- Job: upper half of a survey drone's fuselage, with the stubs that the wings butt against.
- Datum: nose tip; X aft, Y right, Z up from the joint with the lower shell.
- Lower shell: half width 92 at X 143, 95 from X 190 to 490, 84 at X 696, 46 at X 865.
- Tail: joint at X 1024, half width 31.5, height 33. Two M3 screws hold it from above at X 1013, Y ±11.
- Wings: joint at Y ±122, X 371 to 658. Locking screws come from above at X 484, Y ±110.
- Front hatch: X 69 to 365, up to Y ±87. Centre hatch: X 458 to 696, Y ±78 narrowing to ±72, hinged at its front edge; the hinge's M2 screws enter this shell at X 447, Y ±44.
- On the spine: stop button at X 449, status lamp at X 445, Y -18, satellite receiver at X 735, aerial at X 918. The pitot tube's clamp screw is reached from above at X 33.
- An internal frame carries the loads of the wings and the front gear. The tail hangs on the two shells, bonded together; its foot stands at X 1388, and the aircraft weighs 10.85 kg.
- Dry weather, full sun.
- 150 a year; tooling must pay back at that number.

The frame inside carries the wings and the front gear, so there this shell only has to hold its shape and close the body. Aft of the frame it also carries the tail, as a tube with the lower shell. With the aircraft's whole weight on the tail foot, 106 N x 0.4 m = 42 N m bends the narrow end, whose section modulus is about 3150 mm³. That makes 13 MPa, and ABS yields at about 40. At 150 a year a hollow vacuum-forming tool pays back where an injection tool of this length would not. I form it from ABS sheet, 1 mm after drawing, and paint it white against the sun.

Forming sets the shape. The shell parts at Z = 0, its sides lean in by 1.5°, and the wing stubs flow into the body by a fillet, so nothing is undercut. It stops 0.075 mm short of the joint plane, half the adhesive's thickness.

Both hatch openings are routed afterwards. A 93 mm band stays between them and ties the sides together; it also takes the hinge screws and the stop button. Beside the front hatch the wall still stands about 25 mm high.

At each wing joint a 3 mm deep notch lets a fingernail ease the wing off its plug. Screws and fittings get drilled holes, 9 mm for the wing locks.

CAD program (CadQuery, mm):

```python
"""Upper shell."""

import math
import cadquery as cq

HULL_WALL = 1
DRAFT = math.tan(math.radians(1.5))
SEAM = 0.075  # half the bond line between two skins
HULL = [(0, 0, 0, 0, 2.2), (29, 46, 24, 52, 2.3), (67, 69, 38, 83, 2.5), (105, 83, 47, 104, 2.7), (143, 92, 53, 118, 2.9), (190, 95, 57, 124, 3),
        (280, 95, 58, 124, 3), (430, 95, 56, 124, 3), (490, 95, 56, 124, 3), (590, 93, 53, 121, 3), (696, 84, 48, 103, 2.8), (790, 65, 42, 75, 2.6),
        (865, 46, 37, 52, 2.4), (940, 34, 34, 37, 2.2), (990, 31.5, 33, 33, 2.2), (1090, 31.5, 33, 33, 2.2), (1270, 31, 32, 32, 2.2),
        (1400, 27, 27, 27, 2), (1500, 27, 27, 27, 2)]
TOP_FULLNESS = 2.2
NOSE_FLAT = 0.3
TAIL_JOINT = 1024
ROOT = 122  # wing joint, from the centre line
BLEND_X, BLEND_Y, BLEND_Z = 17, 9, {1: 5, -1: 12}  # fillet from wing stub to fuselage: along, across, above and below
WING_TOP = [(0, 0), (1.5, 2.1), (7, 4.8), (19, 7.4), (35, 8.3), (52, 7.45), (68, 5.44), (76, 4.08), (84, 2.72), (92, 1.36), (100, 0)]
WING_BOTTOM = [(0, 0), (1.5, 1.3), (7, 2.4), (19, 2.9), (35, 2.65), (50, 2.1), (70, 1.26), (85, 0.63), (100, 0)]
EDGE = 1.1  # half the thickness of a trailing edge
WING = dict(lead=[(1250, 686), (1243, 657), (1220, 616), (1150, 564), (1020, 515), (850, 474), (650, 442), (428, 408), (260, 385), (122, 371), (60, 365)],
            trail=(654, 0.033), top=WING_TOP, bottom=WING_BOTTOM, both_ways=True)
FRONT_HATCH = [(65, 0, 150), (79, 64, 14), (135, 87, 150), (365, 87, 12)]
CENTRE_HATCH = [(458, 78, 12), (620, 78, 300), (696, 72, 12)]
HINGE_X = 457
LEAF_SCREW = (10, 44)
BUTTON, LAMP, GNSS_X, ANTENNA_X = (449, 0), (445, -18), 735, 918
LOCK, ROOT_NOTCH = (484, 110), (496, 538)
TAIL_SCREWS = [(x, y) for x in (1013, 1060) for y in (-11, 11)]
PITOT_SCREW_X = 33


def faired(table, at):
    """The table's values at a place, on curves that never overshoot and that leave the first row as a round end does."""
    run = [math.sqrt(abs(row[0] - table[0][0])) for row in table]
    s = math.sqrt(max((at - table[0][0]) * math.copysign(1, table[1][0] - table[0][0]), 0))
    k = min(sum(r <= s for r in run), len(run) - 1) - 1
    step, values = run[k + 1] - run[k], []
    t = (s - run[k]) / step
    for col in range(1, len(table[0])):
        rate = lambda i: (table[i + 1][col] - table[i][col]) / (run[i + 1] - run[i])
        rates = [(rate(max(i - 1, 0)), rate(min(i, len(run) - 2))) for i in (k, k + 1)]
        p, q = (2 * a * b / (a + b) if a * b > 0 else 0 for a, b in rates)
        values.append((1 - t) ** 2 * ((1 + 2 * t) * table[k][col] + t * step * p) + t * t * ((3 - 2 * t) * table[k + 1][col] + (t - 1) * step * q))
    return values


def spread(a, b, count):
    return [a + (b - a) * k / (count - 1) for k in range(count)]


def polar(r, degrees):
    return r * math.cos(math.radians(degrees)), r * math.sin(math.radians(degrees))


ROLL = [polar(1, a)[::-1] for a in range(-24, 91, 6)]  # a ball that rolls along the inside of a skin


def hull(x, inset=0):
    """Half width, height, depth and lower fullness of the fuselage, so far inside its face."""
    rolled = [[size - inset * c for size in faired(HULL, x - inset * s)[:3]] for s, c in ROLL]
    return (*(min(sizes) for sizes in zip(*rolled)), faired(HULL, x)[3])


def hull_half(x, side, inset=0):
    width, height, depth, full = hull(x, inset)
    return (width, height, min(TOP_FULLNESS, full)) if side > 0 else (width, depth, full)


def oval(width, high, n, count=21):
    """Half a superellipse from one end of its width to the other; its sides lean in by the draft."""
    rays = [(math.cos(a), abs(math.sin(a))) for a in spread(0, math.pi, count)]
    return [((width - DRAFT * high * s * r) * c * r, high * s * r) for c, s in rays for r in [(abs(c) ** n + s ** n) ** (-1 / n)]]


def hull_y(x, z, inset=0):
    width, high, n = hull_half(x, 1 if z > 0 else -1, inset)
    return (width - DRAFT * abs(z)) * (1 - abs(z / high) ** n) ** (1 / n)


def hull_z(x, y, side=1):
    width, high, n = hull_half(x, side)
    if x > TAIL_JOINT:  # the tail is parted upright
        return side * (high - DRAFT * abs(y)) * (1 - abs(y / width) ** n) ** (1 / n)
    z = high
    for _ in range(4):
        z = high * (1 - abs(y / (width - DRAFT * z)) ** n) ** (1 / n)
    return side * z


def on_hull(x, y):
    """A place on the fuselage's back: z out of it, x aft."""
    z = lambda dx, dy: hull_z(x + dx, y + dy)
    return cq.Plane((x, y, z(0, 0)), (2, 0, z(1, 0) - z(-1, 0)), (z(-1, 0) - z(1, 0), z(0, -1) - z(0, 1), 2))


def chord(surface, y):
    """Stations of the leading and the trailing edge."""
    return faired(surface["lead"], abs(y) if surface["both_ways"] else y)[0], surface["trail"][0] + surface["trail"][1] * y


def lean(surface, y):
    """How much further along X a wall reaches where the leading edge is swept."""
    return min(math.hypot(1, chord(surface, y + 0.5)[0] - chord(surface, y - 0.5)[0]), 8)


def skin_z(surface, x, y, side=1, inset=0):
    """Height of a flying surface's top (side 1) or bottom (-1), so far inside its face."""
    lead, trail = chord(surface, y)
    table, reach = surface["top" if side > 0 else "bottom"], inset * lean(surface, y)

    def face(x):
        u = max(x - lead, 0) / (trail - lead)
        return faired(table, 100 * u)[0] * (trail - lead) / 100 + EDGE * math.tanh(5 * math.sqrt(u))

    return side * (min(face(x - reach * s) - inset * c for s, c in ROLL) if inset else face(x))


def foil(surface, y, side, inset=0):
    """Points (x, z) along one side of a section, from the nose aft."""
    lead, trail = chord(surface, y)
    lead, trail = lead + inset * lean(surface, y), trail - inset
    places = [lead + (trail - lead) * t * t * (1.5 - t / 2) for t in spread(0, 1, 22)]
    return [(lead, 0)] + [(x, side * max(side * skin_z(surface, x, y, side, inset), 0.05)) for x in places[1:]]


def box(xs, ys, zs):
    sizes = [abs(b - a) for a, b in (xs, ys, zs)]
    return cq.Workplane("XY").box(*sizes, centered=False).translate((min(xs), min(ys), min(zs)))


def half_body(curves, side, skirt):
    """A loft through curves that stand on the parting plane z = 0; a drafted skirt reaches past that plane."""
    wires = []
    for curve in curves:
        points = [cq.Vector(*p) for p in curve]
        ends = points[-1], points[0]
        out = cq.Vector(ends[0].x - ends[1].x, ends[0].y - ends[1].y, 0).normalized() * 0.06
        feet = [cq.Vector(p.x, p.y, -side * skirt) + out * (way * (skirt + side * p.z)) for p, way in zip(ends, (1, -1))]
        wires.append(cq.Wire.assembleEdges([cq.Edge.makeSpline(points, parameters=list(range(len(points)))),
                                            cq.Edge.makeLine(ends[0], feet[0]), cq.Edge.makeLine(*feet), cq.Edge.makeLine(feet[1], ends[1])]))
    return cq.Solid.makeLoft(wires)


def hull_body(stations, side, inset, skirt):
    halves = [(x, hull_half(x, side, inset)) for x in stations]
    return half_body([[(x, y, side * (z - 0.4 * (1 - z / half[1]))) for y, z in oval(*half)] for x, half in halves], side, skirt)


def wing_stub(side, inset, skirt):
    """The right wing root, which flares into the fuselage."""
    root = foil(WING, ROOT, side, inset)
    lead, trail = root[0][0], root[-1][0]
    flares = [(BLEND_X * (2 * u - 1), side * BLEND_Z[side] * math.tanh(4 * math.sqrt(u)) * math.tanh(5 * (1 - u))) for x, _ in root for u in [(x - lead) / (trail - lead)]]
    walls = [hull_y(x + dx, z + dz, inset) for (x, z), (dx, dz) in zip(root, flares)]
    return half_body([[(x + f * dx, y, z + f * dz) for (x, z), (dx, dz), wall in zip(root, flares, walls) for f in [1 - math.tanh((y - wall) / BLEND_Y)]]
                      for y in spread(ROOT + 9 + inset, ROOT / 2, 26)], side, skirt)


def fuselage_body(side, inset=0, skirt=4):
    """The upper (1) or lower (-1) half of the fuselage with its wing stubs, longer than the shell; with an inset, the room inside."""
    nose = NOSE_FLAT + inset
    body = hull_body([nose + 130 * t * t for t in spread(0, 1, 12)] + spread(nose + 155, TAIL_JOINT + 70 + inset, 36), side, inset, skirt)
    stub = wing_stub(side, inset, skirt + 0.5)
    return cq.Workplane(obj=body.fuse(stub, stub.mirror("XZ")))


def fuselage_skin(side):
    """One half of the fuselage, trimmed to length, less the room inside it."""
    limits = box((-10, TAIL_JOINT - SEAM), (SEAM - ROOT, ROOT - SEAM), (side * SEAM, side * 200))
    return fuselage_body(side).intersect(limits).cut(fuselage_body(side, HULL_WALL, 5))


def bore(places, d, depth, above=1):
    """Holes that go down the z of each place."""
    holes = cq.Workplane("XY")
    for place in places:
        holes.add(cq.Workplane(place).workplane(offset=-depth).circle(d / 2).extrude(depth + above))
    return holes


def hatch(corners, reach=150):
    """A hatch opening, from the right half of its plan."""
    ring = corners + [(x, -y, r) for x, y, r in corners[::-1] if y]
    outline = cq.Face.makeFromWires(cq.Wire.makePolygon([(x, y, -reach) for x, y, _ in ring[::-1]], close=True))
    for x, y, r in ring:
        corner = cq.selectors.NearestToPointSelector((x, y, -reach)).filter(outline.Vertices())
        outline = outline.fillet2D(r, corner)
    return cq.Workplane(obj=cq.Solid.extrudeLinear(outline, cq.Vector(0, 0, 2 * reach)))


def root_notch(hand, reach=150):
    """A nail's room to ease the wing off its plug."""
    return box(ROOT_NOTCH, (hand * (ROOT - 3), hand * (ROOT + 6)), (-reach, reach)).edges("|Z").fillet(2)


def leaf_screws(way):
    """Where the right and the left leaf are screwed to the deck (way -1) or the hatch (1)."""
    return [on_hull(HINGE_X + way * LEAF_SCREW[0], hand * LEAF_SCREW[1]) for hand in (1, -1)]


result = (
    fuselage_skin(1)
    .cut(hatch(FRONT_HATCH))
    .cut(hatch(CENTRE_HATCH))
    .cut(root_notch(1))
    .cut(root_notch(-1))
    .cut(bore([on_hull(*BUTTON), on_hull(GNSS_X, 0)], 8.5, 3))
    .cut(bore([on_hull(*LAMP)], 5.5, 3))
    .cut(bore(leaf_screws(-1), 2.4, 3))
    .cut(bore([on_hull(ANTENNA_X, 0)], 6.5, 3))
    .cut(bore([on_hull(x, y) for x, y in TAIL_SCREWS if x < TAIL_JOINT], 3.4, 3))
    .cut(bore([cq.Plane((PITOT_SCREW_X, 0, hull_z(PITOT_SCREW_X, 0)))], 5, 4, above=2))
    .cut(bore([cq.Plane((LOCK[0], hand * LOCK[1], skin_z(WING, LOCK[0], ROOT))) for hand in (1, -1)], 9, 4, above=3))
)
```
